- Lifts a 50 g toy quadcopter, together with three others. This one turns anticlockwise, seen from above; two rotors of each aircraft use it.
- Datum: the front face of the motor can, on the shaft's axis, z up.
- Shaft: 1.0 mm in diameter, plain steel, ending at z = 5.0.
- Motor cap: 9 mm across, top at z = 0.9. A 1 mm fork must fit between cap and propeller to lift it off.
- Duct: 50 mm bore on the same axis. Leave at least 2 mm all round. Nothing limits the height above.
- Hover: 0.12 N of thrust at about 22,700 rpm, for no more than 0.7 mN m. Full throttle: up to 31,000 rpm.
- It must be replaceable, and must stay on in flight.
- A user must be able to tell it from the clockwise propeller.
- 200,000 a year.

The duct sets the diameter: 45.5 mm leaves 2.2 mm all round. I mould it in PP, which is light and survives knocks.

Two cambered blades, up to 7.6 mm wide in plan, twist from 30° at the root to 14° at the tip, for about 30 mm of pitch at mid-blade. They are 0.85 mm thick over most of the outer half, about the least that PP fills, and run out to 0.3 mm edges. At 31,000 rpm a 0.08 g blade centred at 12.7 mm pulls with about 11 N, or 3 MPa near the root.

The hub's underside stands 1.2 mm over the cap, for the fork, which leaves 2.9 mm of shaft inside. The bore is 1.04 mm and only guides. Three flats on a 0.91 mm circle, 1.5 mm long, crush onto the shaft and grip it. A ring-shaped hollow round the bore keeps the hub's side walls near 1 mm, so they do not sink and the grip does not strain the outside.

A raised square on each blade marks the hand.

CAD program (CadQuery, mm):

```python
"""Propeller CCW. z = 0 is the hub's underside, 2.1 mm over the motor can's front face.
POD_TOP, MOTOR_Z and PROP_Z are heights in the aircraft, where that face lies at 27."""

import math
import cadquery as cq

POD_TOP = 27.9
MOTOR_Z = 27
SHAFT_D = 1
SHAFT_L = 5
HUB_D, HUB_H, DOME_H, FORK_GAP = 7.4, 2.7, 3.3, 1.2  # a fork under the hub lifts it off
BLADE = [(2.6, 1.3, 1.7, 30, 1.4), (5, 1.4, 2.4, 29, 1.1), (8, 2.1, 3.8, 26, 0.95), (11, 2.5, 4.9, 22, 0.9), (14, 2.5, 5.1, 19, 0.85), (17, 2.5, 4, 16, 0.85),
         (20, 2.1, 2.6, 15, 0.85), (22.7, 1.5, 1, 14, 0.8)]  # no thinner than PP fills
BLADE_Z, BLADE_EDGE, CAMBER = 1.5, 0.3, 0.05
AEROFOIL = [(0.07, 0.75), (0.18, 0.9), (0.4, 0.97), (0.7, 1), (0.87, 0.94), (0.95, 0.78)]  # share of the chord from the trailing edge, share of the thickness
SHAFT_GRIP, SHAFT_LAND, SHAFT_PLAY = 0.09, 1.5, 0.04  # three short flats that are still tight if moulded 0.05 large, and the bore round them
MARK_ROW, MARK_R = BLADE[2], 1.2  # a triangle on clockwise blades, a square on anticlockwise ones
PROP_Z = POD_TOP + FORK_GAP


def turned(profile):
    """A solid of revolution about z from (radius, z)."""
    return cq.Workplane("XZ").polyline(profile).close().revolve(360, (0, 0, 0), (0, 1, 0))


def slab(profile, half):
    """A side view (x, z) drawn out to both sides."""
    return cq.Workplane("XZ").polyline(profile).close().extrude(half, both=True)


def hand_mark(low, high):
    """The mark of a rotor's hand: a square for anticlockwise."""
    return cq.Workplane("XY").workplane(offset=low).polygon(4, 2 * MARK_R).extrude(high - low)


def blade_point(row, across, lift):
    """A point of the anticlockwise blade on +x: across is 0 at the trailing edge and 1 at the leading edge; lift is over the camber line."""
    r, lead, trail, angle, _ = row
    y = -trail + across * (lead + trail)
    return cq.Vector(r, y, BLADE_Z + (y + 0.3 * (trail - lead)) * math.tan(math.radians(angle)) + 4 * CAMBER * (lead + trail) * (across * (1 - across) - 0.15) + lift)


def blade():
    """A cambered aerofoil that runs out to thin edges."""
    sections, knots = [], [0, *[across for across, _ in AEROFOIL], 1]
    for row in BLADE:
        depths = [BLADE_EDGE, *[share * row[4] for _, share in AEROFOIL], BLADE_EDGE]
        top, under = ([blade_point(row, a, way * t / 2) for a, t in zip(knots, depths)] for way in (1, -1))
        sections.append(cq.Wire.assembleEdges([
            cq.Edge.makeSpline(top, parameters=knots),
            cq.Edge.makeLine(top[-1], under[-1]),
            cq.Edge.makeSpline(under[::-1], parameters=[1 - k for k in knots[::-1]]),
            cq.Edge.makeLine(under[0], top[0]),
        ]))
    return cq.Workplane(obj=cq.Solid.makeLoft(sections))


def propeller_form():
    """A propeller before its hub is cored, with the mark of its hand raised on each blade."""
    *_, angle, thickness = MARK_ROW
    at = blade_point(MARK_ROW, 0.6, thickness / 2)
    skin = slab([(-2, -0.45), (2, -0.45), (2, 0.15), (-2, 0.15)], 2).rotate((0, 0, 0), (1, 0, 0), angle).translate(at)
    mark = hand_mark(-1, HUB_H + DOME_H).translate((at.x, at.y, 0)).intersect(skin)
    form = (
        cq.Workplane("XZ")
        .moveTo(0, 0)
        .lineTo(HUB_D / 2, 0)
        .lineTo(HUB_D / 2, HUB_H)
        .ellipseArc(HUB_D / 2, DOME_H, 0, 90)
        .close()
        .revolve(360, (0, 0, 0), (0, 1, 0))
    )
    marked_blade = blade().union(mark)
    for turn in (0, 180):
        form = form.union(marked_blade.rotate((0, 0, 0), (0, 0, 1), turn))
    return form


def shaft_bore():
    """The bore for the 1 mm motor shaft, whose flats crush without straining the hub."""
    flat, guide, depth = (SHAFT_D - SHAFT_GRIP) / 2, (SHAFT_D + SHAFT_PLAY) / 2, MOTOR_Z + SHAFT_L - PROP_Z
    land = depth - SHAFT_LAND
    bore = turned([(0, -0.1), (guide + 0.3, -0.1), (guide, 0.2), (guide, depth), (0, depth)])
    grip = slab([(guide + 0.1, land - 0.7), (guide + 0.1, depth + 0.1), (flat, depth + 0.1), (flat, land)], 0.3)
    for turn in (0, 120, 240):
        bore = bore.cut(grip.rotate((0, 0, 0), (0, 0, 1), turn))
    return bore


def hub_core():
    """The ring that cores the hub round the bore."""
    return turned([(1.4, -0.1), (2.75, -0.1), (2.65, HUB_H + 0.7), (2.1, HUB_H + 1.5), (1.5, HUB_H + 1.8)])


result = propeller_form().cut(shaft_bore()).cut(hub_core())
```
